- Job: the head of a gantry column, on which a runway beam is bolted down.
- Below: the column, a hollow section 200 mm across the runway and 250 mm along it, centred under the plate.
- Above: a flat steel seat under the runway, with six M16 threads at 165 mm either side of the centre across the runway, and at -200, 0 and +200 mm along it. Bolts come from below.
- Loads: 21 kN downward; in an end-stop blow, 12 kN along the runway, acting 320 mm above the plate's top.
- Indoors, machine-shop air.
- 48 a year.

The column wall carries the weight straight down, so the plate is sized by the blow. 12 kN x 320 mm = 3.8 kN m, which pulls about 9.6 kN on the two outer bolts, 400 mm from their opposite pair. They sit 75 mm outside the column wall. Across 400 mm of plate 20 mm thick, that bends it to 27 MPa, so 20 mm of S355 is ample and stays flat enough after welding.

The outline is 400 x 500 mm. This leaves 35 mm from the bolt centres to the side edges and 50 mm to the ends, and room for a spanner beside the column. The holes are 17.5 mm, so a long runway can settle on two columns that are never quite in line. Laser cutting gives the outline, with 15 mm corners; the holes are drilled. The plate is then welded to the column.

CAD program (CadQuery, mm):

```python
"""Cap plate."""

import cadquery as cq


def row(count, pitch, middle=0):
    """Evenly spaced stations about a middle."""
    return [middle + pitch * (k - (count - 1) / 2) for k in range(count)]


CLEAR = {3: 3.2, 4: 4.5, 5: 5.5, 6: 6.6, 8: 9, 10: 11, 12: 13.5, 14: 16, 16: 17.5, 20: 22}
CAP = (400, 500, 20)
CAP_BOLTS = [(x, y) for x in row(2, 330) for y in row(3, 200)]


def drilled_plate(size, *patterns, corner=6):
    """A rectangular plate with round corners and patterns of (diameter, spots)."""
    plate = (
        cq.Workplane("XY")
        .box(*size, centered=(True, True, False))
        .edges("|Z")
        .fillet(corner)
    )
    for d, spots in patterns:
        plate = plate.cut(
            cq.Workplane("XY").pushPoints(spots).circle(d / 2).extrude(size[2])
        )
    return plate


result = drilled_plate(CAP, (CLEAR[16], CAP_BOLTS), corner=15)
```
